Sixteen a year of these: the short axle that carries a rover's wheel and is turned by a reducer's flexible cup. Zero is the face where the cup's boss seats; distances run outboard, in mm.

The boss is 17.5 across, with a 7 bore and six 2.4 holes on a 12.5 circle. Two angular contact bearings, 20 bore and 7 wide, sit at 6.3 and 20.3, with a 7 long sleeve between their inner rings. An M20 x 1 nut, from 1.3 to 6.3, preloads them from inboard. A rubber lip seal for a 22 shaft lies from 29.8 to 36.8, with sand outside it. The wheel's web seats at 40.8. It has a 22 centring bore, 3 deep, and holes for four M3 screws and two 3 mm pins on a 14 circle.

The drive gives 6.2 N m at its peak. A rock can push the rim sideways with 150 N, 100 from the axis.

Sand under a seal's lip wears a soft shaft, so the axle is stainless 420: it is turned, its 22 mm track is induction hardened, and track and bearing seat are ground.

The bearings, sleeve and nut go on from inboard. The M20 x 1 thread is no larger than the 20.01 mm seat, so the bearings pass over it. They stop against the end of the seal's track, a shoulder 1 mm high with a 1.1 mm undercut beside it for the grinding wheel. The track runs on to the end, where it also centres the wheel.

The rock's 150 N × 100 mm = 15 N m is worst at the undercut, 19.6 mm across with a 6 mm bore: 15000 / 733 mm³ = 20 MPa.

Two pins carry the drive, 6.2 / (2 × 0.007) = 440 N each, so the four M3 screws only clamp. At the cup's end a 6.98 mm pilot centres it, and six M2 threads hold it.

The part in CadQuery (millimetres):

```python
"""Wheel axle.  z runs outboard; the face where the cup's boss seats, the brief's zero, is at z = 16.2."""

import cadquery as cq

UP, DOWN = 1, -1
PITCH = {2: 0.4, 3: 0.5}  # ISO metric coarse
DOWEL_PRESS = 2.98
RUN_OUT = 3  # pitches of core hole under a blind thread
LEAD_IN, RING_EDGE = 0.5, 0.3  # chamfers on bores, spigots and shaft ends, and on thin rings


def tapped(pcd, count, z, way, m, depth, start=0):
    """Blind tapped holes on a bolt circle, as a solid to cut: the threads and their core holes."""
    mouths = cq.Workplane("XY", origin=(0, 0, z)).polarArray(pcd / 2, start, 360, count)
    threads = mouths.circle(m / 2).extrude(way * depth)
    cores = mouths.circle((m - PITCH[m]) / 2).extrude(way * (depth + RUN_OUT * PITCH[m]))
    return threads.union(cores)


# Catalogue sizes of the cup component set; z = 0 is the circular spline's face on the cup's side.
WAVE_11_CUP_LENGTH = 17.2
WAVE_11_BOSS_D = 17.5
WAVE_11_BORE = 7
WAVE_11_BOSS_PCD = 12.5
WAVE_SCREWS = 6
WHEEL_BEARING = (20, 32, 7)  # 71804, angular contact, a matched pair set back to back
SEAL = (22, 35, 7)  # DIN 3760 AS
WHEEL_FACE, WEB_T = 61, 4
AXLE_END = WHEEL_FACE - WEB_T
HUB_PCD = 14
SPLINE_SEAT = -1
CUP_END = SPLINE_SEAT + WAVE_11_CUP_LENGTH
SLEEVE_L = 7
INNER_BEARING = 22.5
OUTER_BEARING = INNER_BEARING + WHEEL_BEARING[2] + SLEEVE_L
SNAP_Z = OUTER_BEARING + WHEEL_BEARING[2]
AXLE_RELIEF, PILOT_L = 1, 1.5
AXLE_BORE, AXLE_BORE_DEPTH = 6, 28
FIT = 0.02  # comes off each spigot
AXLE_SEAT_D, AXLE_TRACK_D = WHEEL_BEARING[0] + 0.01, SEAL[0] - FIT  # ground: k5 in the bearings; the seal's track, which is their shoulder and also centres the wheel
UNDERCUT_D, UNDERCUT_W = 19.6, 1.1
NUT_M = 20
THREAD_START, THREAD_END, THREAD_RELIEF_D, THREAD_RELIEF_W = CUP_END + AXLE_RELIEF, INNER_BEARING - 0.8, 18.5, 1.5
AXLE_CUP_HOLES = tapped(WAVE_11_BOSS_PCD, WAVE_SCREWS, CUP_END, UP, 2, 5.5)
AXLE_WHEEL_HOLES = tapped(HUB_PCD, 4, AXLE_END, DOWN, 3, 7.5, start=45)
AXLE_DOWEL_HOLES = (
    cq.Workplane("XY", origin=(0, 0, AXLE_END))
    .polarArray(HUB_PCD / 2, 0, 360, 2)
    .circle(DOWEL_PRESS / 2)
    .extrude(-(10 - WEB_T))
)
# (diameter, z)
AXLE_PROFILE = [
    (0, CUP_END - PILOT_L),
    (WAVE_11_BORE - FIT - 2 * RING_EDGE, CUP_END - PILOT_L),
    (WAVE_11_BORE - FIT, CUP_END - PILOT_L + RING_EDGE),
    (WAVE_11_BORE - FIT, CUP_END),
    (WAVE_11_BOSS_D, CUP_END),
    (WAVE_11_BOSS_D, THREAD_START),
    (NUT_M - 2 * LEAD_IN, THREAD_START),
    (NUT_M, THREAD_START + LEAD_IN),
    (NUT_M, THREAD_END),
    (THREAD_RELIEF_D, THREAD_END),
    (THREAD_RELIEF_D, THREAD_END + THREAD_RELIEF_W),
    (AXLE_SEAT_D, THREAD_END + THREAD_RELIEF_W),
    (AXLE_SEAT_D, SNAP_Z - UNDERCUT_W),
    (UNDERCUT_D, SNAP_Z - UNDERCUT_W),
    (UNDERCUT_D, SNAP_Z),
    (AXLE_TRACK_D, SNAP_Z),
    (AXLE_TRACK_D, AXLE_END - LEAD_IN),
    (AXLE_TRACK_D - 2 * LEAD_IN, AXLE_END),
    (0, AXLE_END),
]
AXLE_HOLLOW = cq.Workplane("XY", origin=(0, 0, AXLE_END)).circle(AXLE_BORE / 2).extrude(-AXLE_BORE_DEPTH)

axle = (
    cq.Workplane("XZ")
    .polyline([(d / 2, z) for d, z in AXLE_PROFILE])
    .close()
    .revolve(360, (0, 0), (0, 1))
    .cut(AXLE_HOLLOW)
    .cut(AXLE_CUP_HOLES)
    .cut(AXLE_WHEEL_HOLES)
    .cut(AXLE_DOWEL_HOLES)
)

result = axle
```
